Two inset doors close the front of a cabinet, and this member runs below them and carries their lower pivots; 50 are needed a year. Measured from the middle of its top front edge, it meets 40 mm square posts at 260 mm to each side, with its faces flush with theirs, and takes an M6 pivot screw with 11 mm of thread at 244 mm to each side and 10 mm behind the front, where a steel pad 6 mm thick can back it from 228 mm out to the post. Each door weighs about 2 kg, rests on its lower pivot and swings through 121° by hand, indoors.

Square S235 tube, 40 × 40 × 3 mm and 520 mm long, fills the space between the posts and welds flush to them. It is sawn to length.

The pivots decide the rest. A 3 mm wall holds only three turns of an M6 thread, too few for a hinge that is pulled about by hand. The backing pads are welded into the tube's open ends first, and wall and pad are then tapped together, which gives 9 mm of thread and keeps the two threads in step. The holes lie only 16 mm from the ends, so the pads are easy to reach from the tube's mouth.

No separate vent is drilled. The two tapped holes let the air out when the ends are welded shut.

The model, in CadQuery:

```python
"""Sill rail.

Its origin is the middle of the tube, 20 mm behind and 20 mm below the middle
of the top front edge; the front faces -Y and the top +Z.
"""

import cadquery as cq

SIDES = (1, -1)  # right, then left
CAB_W = 600
TUBE = 40
TUBE_WALL = 3
TUBE_R = 4
OPENING_W = CAB_W - 2 * TUBE
PIVOT_X = 244
PIVOT_IN = 10

PIVOT_HOLES = [(s * PIVOT_X, PIVOT_IN - TUBE / 2) for s in SIDES]


def tube(length, w=TUBE, h=TUBE, wall=TUBE_WALL, r=TUBE_R):
    outer = cq.Workplane("XY").box(length, w, h).edges("|X").fillet(r)
    bore = (
        cq.Workplane("XY")
        .box(length, w - 2 * wall, h - 2 * wall)
        .edges("|X")
        .fillet(r - wall)
    )
    return outer.cut(bore)


pivot_holes = (
    cq.Workplane("XY", origin=(0, 0, TUBE / 2))
    .pushPoints(PIVOT_HOLES)
    .circle(6 / 2)
    .extrude(-TUBE_WALL)
)

result = tube(OPENING_W).cut(pivot_holes)
```
